A drone's 12.5 kg battery slides down into a bay and hangs by its rim from a guide on each side; this is the right-hand one, which must steer the battery, carry half of it (184 N in a 3 g landing) and hold it down, yet let go when the user pulls, because the opposite guide does the locking. From the middle of the battery's underside, its right wall is at x = -116, a rim stands 4 mm out between z = 267 and 270, and two rails, 4 mm wide and 3.5 mm proud, run above z = 170 at y = -5 and 45. The bay's metal wall lies at about x = -127 and ends near z = 249, with M4 threads at y = 20, z = 184 and 222; 30,000 a year, in dust and wash water.

Guiding, carrying and snapping can share one moulding, so I use PA6-GF30: stiff enough for a ledge and springy enough for a finger.

Two cheeks, 3.6 mm thick at their roots, stand just outside the battery's rails with 0.4 mm of play. Their tops at z = 267 are the ledge for the rim. They overlap it by 3.5 mm. The battery's weight acts near y = 0 and the cheeks stand at y = -9 and 49, so the nearer one takes 49 / 58 = 84 % of the landing load, which presses there with 0.84 x 184 / (3.3 x 3.5) = 13 MPa, still little for PA6-GF30.

Between them a finger 30 mm wide and 2.8 mm thick rises from z = 236, and its nose reaches 2 mm over the rim. Bending it clear strains the root by 1.5 x 2.8 x 2 / 36² = 0.65 %. The nose's underside slopes at about 50°, so an upward pull pushes the finger aside.

A window behind the finger gives it room to bend, and its edges shut off at 3°. The back is cut to the wall's lean, and two M4 screws pass through a 3 mm plate.

CAD program (FreeCAD, mm):

```python
"""Right battery guide."""

import math
import FreeCAD as App
import Part
from FreeCAD import Vector

X = Vector(1, 0, 0)
Z = Vector(0, 0, 1)
DRAFT, SHUT_OFF = 1, 3  # of walls; of edges where a die's halves shut on each other
DECK_ORIGIN, DECK_SLOPE = Vector(0, -265, 505), 12
BEAM_HALF = 40
BATTERY_AT = Vector(0, 160, 390)
BATTERY_HALF = (116, 78)
BATTERY_HEIGHT = 270
BATTERY_RIM = 4
RAIL = (-5, 45)
CATCH = 2
GUIDE_SCREWS, BAY_HALF = [(180, 612), (180, 574)], 126


def sin(degrees):
    return math.sin(math.radians(degrees))


def cos(degrees):
    return math.cos(math.radians(degrees))


def tan(degrees):
    return math.tan(math.radians(degrees))


def facing(at, along):
    """A place whose z axis points along."""
    return App.Placement(at, App.Rotation(Z, along))


DECK = App.Placement(DECK_ORIGIN, App.Rotation(X, DECK_SLOPE))
LEVEL = DECK.inverse()  # the level frame, seen from the deck


def rounded(y0, y1, z0, z1, x, r):
    """A rectangle across the x axis, its corners rounded by r."""
    k = r * (1 - math.sqrt(0.5))
    curves = [
        Part.LineSegment(Vector(x, y0 + r, z0), Vector(x, y1 - r, z0)),
        Part.Arc(Vector(x, y1 - r, z0), Vector(x, y1 - k, z0 + k), Vector(x, y1, z0 + r)),
        Part.LineSegment(Vector(x, y1, z0 + r), Vector(x, y1, z1 - r)),
        Part.Arc(Vector(x, y1, z1 - r), Vector(x, y1 - k, z1 - k), Vector(x, y1 - r, z1)),
        Part.LineSegment(Vector(x, y1 - r, z1), Vector(x, y0 + r, z1)),
        Part.Arc(Vector(x, y0 + r, z1), Vector(x, y0 + k, z1 - k), Vector(x, y0, z1 - r)),
        Part.LineSegment(Vector(x, y0, z1 - r), Vector(x, y0, z0 + r)),
        Part.Arc(Vector(x, y0, z0 + r), Vector(x, y0 + k, z0 + k), Vector(x, y0 + r, z0)),
    ]
    return Part.Wire([c.toShape() for c in curves])


def block(y0, y1, z0, z1, start, end, draft, top_draft):
    """A rectangle drawn from start to end along the x axis, leaning in by the draft."""
    lean, top_lean = abs(end - start) * tan(draft), abs(end - start) * tan(top_draft)
    low = (start, y0, y1, z0, z1)
    high = (end, y0 + lean, y1 - lean, z0 + lean, z1 - top_lean)
    if start > end:
        low, high = high, low
    # the wedge tapers along its own y axis; its x and z become z and y
    wedge = Part.makeWedge(low[3], low[0], low[1], high[1], high[3],
                           low[4], high[0], low[2], high[2], high[4])
    return wedge.rotated(Vector(0, 0, 0), Vector(1, 1, 1), 240)


def bay_wall(side):
    """On the wall of the battery bay, z toward the battery, at the guide's screws."""
    inward = Vector(-side * cos(DRAFT), 0, -sin(DRAFT))
    spots = [LEVEL.multVec(Vector(0, y, z)) for y, z in GUIDE_SCREWS]
    return [facing(Vector(side * (BAY_HALF + (BEAM_HALF - p.z) * tan(DRAFT)), p.y, p.z), inward) for p in spots]


BATTERY = App.Placement(BATTERY_AT, App.Rotation())


def guide_screws(side):
    return [BATTERY.inverse() * DECK * spot for spot in bay_wall(side)]


FINGER_ROOT, FINGER_TOP, FINGER_HALF, FINGER_FACE = 236, 286, 15, BATTERY_HALF[0] + BATTERY_RIM + 0.3


def finger_window(side):
    """Lets the latch finger bend back."""
    middle = sum(RAIL) / 2
    return block(middle - FINGER_HALF - 2, middle + FINGER_HALF + 2, FINGER_ROOT, FINGER_TOP + 8,
                 side * (FINGER_FACE + 2.8), side * 131, -SHUT_OFF, -SHUT_OFF)


side = -1

wall, ledge, tip = guide_screws(side)[0], BATTERY_HEIGHT - 3, BATTERY_HALF[0] + BATTERY_RIM - CATCH
y0, y1, middle = RAIL[0] - 2.3, RAIL[1] + 2.3, sum(RAIL) / 2

plate = Part.Face(rounded(y0 - 8, y1 + 8, 172, ledge, side * 130, 2))
part = plate.extrude(Vector(-side * 10, 0, 0))
above = Part.makeBox(400, 400, 20, Vector(-200, -200, 3))
part = part.cut(above.transformed(wall.toMatrix()))

for a, b in ((y0 - 3.6, y0), (y1, y1 + 3.6)):
    rib = block(a, b, 176, ledge, side * 126, side * (BATTERY_HALF[0] + 0.5), DRAFT, 0)
    part = part.fuse(rib).removeSplitter()
    # the long edges where the rib stands on the plate
    roots = [e for e in part.Edges
             if e.Length > 80 and a - 1 < e.CenterOfMass.y < b + 1 and abs(e.CenterOfMass.x) > 120]
    part = part.makeFillet(1.5, roots)

part = part.cut(finger_window(side).translated(Vector(-side, 0, 0)))

lean = (126 - FINGER_FACE) * tan(DRAFT)
f0, f1 = middle - FINGER_HALF, middle + FINGER_HALF
finger = Part.makeLoft([
    rounded(f0, f1, FINGER_ROOT - 5, FINGER_TOP, side * 126, 2),
    rounded(f0 + lean, f1 - lean, FINGER_ROOT - 5 + lean, FINGER_TOP - lean, side * FINGER_FACE, 2 - lean),
], True, True)
part = part.fuse(finger).removeSplitter()
part = part.cut(finger_window(side))

root, nose = 2, 5.8
profile = [(side * 121, ledge + root), (side * tip, ledge + nose), (side * tip, ledge + nose + 1.2), (side * 121, ledge + 16)]
points = [Vector(x, middle - 6, z) for x, z in profile]
catch = Part.Face(Part.makePolygon(points + points[:1])).extrude(Vector(0, 12, 0))
part = part.fuse(catch).removeSplitter()

below = Part.makeBox(400, 400, 20, Vector(-200, -200, -20))
part = part.cut(below.transformed(wall.toMatrix()))

for spot in guide_screws(side):
    hole = Part.makeCylinder(4.5 / 2, 3.2 + 0.5, Vector(0, 0, -0.5))
    part = part.cut(hole.transformed(spot.toMatrix()))

result = part.removeSplitter()
Part.show(result)
```
